Inside a robot's joint, one bearing of the fast motor shaft needs a seat next to the reducer. This part provides it.

Measure from the reducer ring's face toward the motor.

- The housing's 70 mm bore takes the reducer ring and this part. Six M3 cap screws on a 62 mm circle run from the motor side through both into the housing.
- Bearing 25 × 32 × 4: from 1 to 5 mm, fitted from the motor side. Its outer ring must be free to slide but not to turn.
- The reducer's moving parts, 51 mm across, begin 0.5 mm beyond the face.
- A circuit board with a 35 mm bore lies 10.9 mm from the face. Loose encoder leads lie between; keep them off the 27 mm shaft.
- The screws also carry the reducer ring's peak of 39 N m.

Eight a year, at 3,750 rpm.

The bearing must be true to the housing, so one turned piece of 6061 has both the 70 mm rim and the bearing's seat, cut in one chucking.

The rim is a 2 mm flange under the screw heads. Inside it a hub, 36 mm across, holds the bearing. The seat has 0.01 mm of play a side, so the ring can slide; an O-ring in a groove at mid-width grips it against turning. A lip of 29.4 mm bore stops the outer ring without touching the inner one. The mouth is opened to 32.6 mm, so the bearing enters easily from the motor side.

The hub is longer than the bearing needs. It runs on to 10.4 mm from the reducer, 0.5 mm short of the board, and so makes a wall between the encoder leads and the shaft.

On the reducer side the face is cut back 0.3 mm inside the ring, which gives the moving parts 0.8 mm.

The model, in CadQuery:

```python
"""Bearing carrier. The reducer ring's face is at z = 40, and the motor lies toward lower z."""

import cadquery as cq

CLEAR = {2: 2.4, 2.5: 2.7, 3: 3.4, 4: 4.5, 5: 5.5, 6: 6.6, 8: 8.4}

G6 = 0.01
BOARD_T = 1.6
REAR_END = 26.5
BOARD_Z = REAR_END + 1
CARRIER_Z = 38
SPLINE_Z = 40
SPLINE_R = 35

INPUT_SEAL_Z = 37
GUARD_Z = BOARD_Z + BOARD_T + 0.5  # the carrier's hub reaches down to the board and keeps the encoder leads off the shaft
BEARING_CARRIER = [
    (16.3, GUARD_Z),
    (18, GUARD_Z),
    (18, CARRIER_Z),
    (SPLINE_R, CARRIER_Z),
    (SPLINE_R, SPLINE_Z),
    (26.5, SPLINE_Z),
    (26.2, SPLINE_Z - 0.3),
    (14.7, SPLINE_Z - 0.3),
    (14.7, 39),
    (16 + G6, 39),
    (16 + G6, INPUT_SEAL_Z + 1.3 / 2),
    (16.8, INPUT_SEAL_Z + 1.3 / 2),
    (16.8, INPUT_SEAL_Z - 1.3 / 2),
    (16 + G6, INPUT_SEAL_Z - 1.3 / 2),
    (16 + G6, 35),
    (16.3, 34.5),
]

result = (
    cq.Workplane("XZ")
    .polyline(BEARING_CARRIER)
    .close()
    .revolve(360, (0, 0), (0, 1))
    .faces("<Z")
    .edges()
    .chamfer(0.3)
    .faces(">Z")
    .edges(cq.selectors.RadiusNthSelector(-1))
    .chamfer(0.3)
    .faces(">Z")
    .workplane(origin=(0, 0, 0))
    .polarArray(31, 0, 360, 6)
    .hole(CLEAR[3])
)
```
